Design the iron that carries one row of six magnets in a servo rotor. Two equal yokes stand end to end on the shaft; the second may be turned over.

- Shaft: 39.96 mm across, with a key 12 mm wide that stands out to 23 mm from the axis. Its collar stops the yoke 34 mm from the joint between the two.
- Magnets: 32 mm wide, 28 mm long, 7.8 mm high, flat-backed and bonded; their crowns must lie 43.8 mm from the axis.
- The stator has 18 slots. To cancel cogging, the two rows must stand half a slot, 10°, apart.
- The room left round the key unbalances each yoke by 50 to 60 g mm.
- Field: 0.95 T under each magnet.
- 15 N m a yoke, 2,400 rpm, 800 a year.

One part can serve both places if its magnet seats lie 5° from the keyway: turned over, the second row stands at -5°, which makes the 10°.

The flats are 36 mm from the axis, so that 7.8 mm magnets reach 43.8 mm. Between the seats the 82 mm outside remains as lips, about 1.7 mm high, that locate the magnets sideways. A rim 74 mm across stops them at one end.

The yoke must carry flux, so it is mild steel. Over the keyway's nearer corner 12.3 mm of iron is left. It lies near the middle of a pole, where the flux parts to both sides; even if half a pole's flux all passed there, it would make only 0.95 x 16 / 12.3 = 1.2 T.

A hole 6 mm across and 9 mm deep, 29 mm from the axis, takes out 58 g mm opposite the keyway, and so makes up for the room round the key. The yoke is turned and bored, the keyway broached, and the seats milled from that keyway.

The part in build123d (millimetres):

```python
"""Rotor yoke. One of two that lie back to back: lips guide the magnets, and the rim stops them and is drilled for balance."""

import math
from build123d import *

GUIDE_PLAY = 0.1  # across a magnet's seat, and twice that along it
LEAD_IN = 0.5
SLOTS = 18
YOKE_BORE = 40
YOKE_KEY = (12, 8, 63, 5, 3.3)
POLES, YOKE_D, YOKE_FLATS, YOKE_RIM_D, YOKE_L = 6, 82, 72, 74, 34  # each of the two yokes
MAGNET_W = 32
MAGNET_L = 28
ROW_L, SEAT_W = MAGNET_L + 2 * GUIDE_PLAY, MAGNET_W + GUIDE_PLAY
SKEW = 180 / SLOTS  # the two rows of magnets stand half a slot apart, so that their cogging cancels
BALANCE_R, BALANCE_D, BALANCE_DEPTH = 29, 6, 9  # a hole in each yoke makes up for the room round the key


def polar(r, angle):
    return r * math.cos(math.radians(angle)), r * math.sin(math.radians(angle))


def radial(angle, r=0, z=0):
    """A plane that looks outward at that angle, with its x level and its y up."""
    return Plane((*polar(r, angle), z), x_dir=(*polar(1, angle + 90), 0), z_dir=(*polar(1, angle), 0))


SEAT_ANGLES = [SKEW / 2 + 360 / POLES * k for k in range(POLES)]  # from the yoke's keyway


def half_section(points):
    """The face to revolve, from (radius, height) corners; a third number rounds that corner."""
    with BuildSketch(Plane.XZ) as section:
        Polygon(*[p[:2] for p in points], align=None)
        for r, z, radius in (p for p in points if len(p) == 3):
            fillet(section.vertices().sort_by_distance((r, z, 0))[0], radius)
    return section.sketch


def hub_keyway(bore, key, play=0):
    with BuildSketch() as section:
        Rectangle(bore / 2 + key[4], key[0] + play, align=(Align.MIN, Align.CENTER))
    return section.sketch


c, bore, rim = LEAD_IN, YOKE_BORE / 2, YOKE_RIM_D / 2
with BuildPart() as yoke:
    revolve(half_section([
        (bore + c, 0), (YOKE_D / 2, 0), (YOKE_D / 2, MAGNET_L), (rim, MAGNET_L), (rim, YOKE_L - c), (rim - c, YOKE_L),
        (bore + c, YOKE_L), (bore, YOKE_L - c), (bore, c),
    ]), Axis.Z)
    with BuildSketch(*[radial(a, YOKE_FLATS / 2, ROW_L / 2) for a in SEAT_ANGLES]):
        Rectangle(SEAT_W, ROW_L)
    extrude(amount=(YOKE_D - YOKE_FLATS) / 2, mode=Mode.SUBTRACT)
    extrude(hub_keyway(YOKE_BORE, YOKE_KEY), YOKE_L, mode=Mode.SUBTRACT)
    with Locations((-BALANCE_R, 0, YOKE_L)):
        Hole(BALANCE_D / 2, BALANCE_DEPTH)

result = yoke.part
```
